- Keeps dirt off the fibre ends of an optical module until a cable goes in; pulled out and pushed back by hand.
- Origin: mouth of the ports, midway between their axes.
- Two ports, 4.69 mm square, 6.25 apart, 11.4 deep. Their mouths flare by 0.19 a side over the first 0.4.
- Under each port, a way for the cable's latch is open to the front and the underside. It is 2.6 wide, but 4.4 in its top 1.1, and 4.4 right through the underside from 2.5 to 7 behind the mouth. From there it runs on, 2.6 wide and 1.2 deep, to the port's end.
- In the middle of each, a 2.9 barrel comes forward to 8.4 behind the mouth. The fibre end inside it mustn't be touched.
- In front of the mouth: handle arms either side, 12.5 apart, and a crank 4.7 above the axes.
- May stand out 5.9 at most.
- Must stay in through packing and transport, without a latch.
- 0 to 70 °C; 200,000 a year.

Friction alone has to hold it, in ports with casting tolerances, so it is rubber: EPDM, injection moulded and parted at the cap's face.

Two prongs 9.5 long taper from 4.6 to 4.4, so they slide into the 4.69 ports freely. The grip comes from four ribs near the cap. They measure 5.2 across each prong, so each is squeezed about 0.22 just behind the mouth's flare, and they taper away within 5 mm, which makes the start easy.

The prongs reach 1.1 past the barrels' ends. Bores of 3.1 let them pass over the barrels without touching the fibre. This overlap is what guards the fibre ends, as the cap reaches only 2.8 below the axes and leaves the latch ways open. Dirt that comes in there still has to pass the 0.1 gap round the barrel, 1.1 long; finer dust may get through. At 6 deep, the bores also core out the prongs, leaving walls of 0.65 at the tips.

The cap is 11.6 wide, which clears the handle's arms by 0.45 a side, and stands out 4.2, enough for two fingertips.

The part in CadQuery (millimetres):

```python
"""Dust plug. The prongs point to -z from the cap's face at z = 0; y is up, towards the crank."""

import cadquery as cq

PLAY = 0.1
PORT_PITCH = 6.25
AXIS_Z = 4.4
BARREL_D = 2.9
CAP_L, CAP_W, CAP_H, CAP_Z = 4.2, 11.6, 6.4, 4.8
PRONG_L, PRONG_ROOT, PRONG_TIP, PRONG_BORE_L = 9.5, 4.6, 4.4, 6
RIB_D, RIB_L, RIB_SPAN = 1.2, 5, 5.2
SIDES = (-1, 1)
PORT_YS = [side * PORT_PITCH / 2 for side in SIDES]


plug = (
    cq.Workplane("XY", origin=(0, CAP_Z - AXIS_Z, 0))
    .box(CAP_W, CAP_H, CAP_L, centered=(True, True, False))
    .edges("|Z")
    .fillet(0.4)
    .faces(">Z")
    .edges()
    .fillet(0.2)
)

# Prongs, with tapered ribs that grip the ports and bores for the barrels
root = cq.Sketch().rect(PRONG_ROOT, PRONG_ROOT).vertices().fillet(0.5)
tip = cq.Sketch().rect(PRONG_TIP, PRONG_TIP).vertices().fillet(0.5)
for y in PORT_YS:
    prong = (
        cq.Workplane("XY", origin=(y, 0, -PRONG_L))
        .placeSketch(tip, root.moved(cq.Location(cq.Vector(0, 0, PRONG_L))))
        .loft()
    )
    plug = plug.union(prong)

ribs = (
    cq.Workplane("YX")
    .pushPoints([(0, y + side * (RIB_SPAN - RIB_D) / 2) for y in PORT_YS for side in SIDES])
    .circle(RIB_D / 2)
    .extrude(RIB_L, taper=5)
)
bores = (
    cq.Workplane("XY", origin=(0, 0, -PRONG_L))
    .pushPoints([(y, 0) for y in PORT_YS])
    .circle(BARREL_D / 2 + PLAY)
    .extrude(PRONG_BORE_L)
)

result = plug.union(ribs).cut(bores)
```
